- A drone's folding arm is pulled open against a stop by an over-centre latch. This part lies between arm and stop, gives the latch its spring, and takes up wear in the latch pins.
- Datum: the arm's hinge axis.
- It sits on a flat, upright back face of the arm. Abreast of the axis this face's plane lies 14.4 mm along the arm; it leans away by 1° to the side, so at the pad it lies 15.1 mm along. The stop's face leans alike.
- The stop's face reaches from 39 to 47 mm to the side of the axis and is about 23 mm tall, less a slot 9 mm tall across its middle. Latched, it stands 1.9 mm from the arm's face.
- Force: the latch pulls with 700 N, 57 mm to the side of the axis. The pad bears on the stop 42.5 mm to the side, so it takes 940 N when latched; allow 1,740 N in flight, as if the rotor's peak torque of 34 N m added to it in full. Allow 2,100 N for a moment each time the latch is shut or opened: 0.2 mm of strain gives its 700 N, and dead centre adds 0.25 mm.
- Rain, spray liquid, 0 to 45 °C.
- 8,000 a year.

Two metal faces would leave the latch either loose or impossible to shut, since a tenth of a millimetre would decide. The pad must be stiff enough for 940 N yet give that tenth. Polyurethane of 60 Shore D does this, and it stands wear better than soft rubber.

The pad is 8 x 24 mm and 2 mm thick, and it lies 38 to 46 mm from the axis. About 100 mm² of it meets the stop, so 940 N presses it with 9.4 MPa, 1,740 N with 17 MPa and the 2,100 N at dead centre with 21 MPa. In the 1.9 mm gap it is squeezed by 0.1 mm, or 5%, and at dead centre by about 0.23 mm, or 11%. That squeeze follows up as the pins wear.

It is a plain moulded block with 1 mm corners and a slight draft. Its broad side is glued to the arm, so a worn pad can be scraped off and replaced.

The part in FreeCAD (millimetres):

```python
"""Stop pad. Polyurethane of 60 Shore D on the arm's back face: the spring of the latch, which keeps it tight as the pins wear.

The glued side lies at X = 0, and the pad reaches toward -X, to the stop. The origin is 14.4 mm along the arm from the hinge axis,
at the arm's mid-height; Y runs to the side along the arm's face, which leans by 1°, and Z along the hinge axis.
"""

import math
import FreeCAD as App
import Part
from FreeCAD import Vector

DRAFT = 1.5
STOP_PAD = (38, 46, -12, 12)
STOP_PAD_T = 2


def outline(u0, u1, v0, v1, r, x):
    """A rectangle in Y and Z with corners of radius r, at the given X."""
    corners = [(u1 - r, v0 + r, -90), (u1 - r, v1 - r, 0), (u0 + r, v1 - r, 90), (u0 + r, v0 + r, 180)]
    arcs = []
    for u, v, start in corners:
        angles = [math.radians(start + turn) for turn in (0, 45, 90)]
        arcs.append([Vector(x, u + r * math.cos(a), v + r * math.sin(a)) for a in angles])
    edges = []
    for arc, following in zip(arcs, arcs[1:] + arcs[:1]):
        edges.append(Part.Arc(*arc).toShape())
        edges.append(Part.LineSegment(arc[2], following[0]).toShape())
    return Part.Wire(edges)


def drafted(u0, u1, v0, v1, height, r, draft=DRAFT):
    """An outline drawn out of its plane to a height along X, narrowing by the draft."""
    wires = []
    for h in sorted((0, height)):
        by = abs(h) * math.tan(math.radians(draft))
        wires.append(outline(u0 + by, u1 - by, v0 + by, v1 - by, r - by, h))
    return Part.makeLoft(wires, True, True)


result = drafted(*STOP_PAD, -STOP_PAD_T, r=1)
Part.show(result)
```
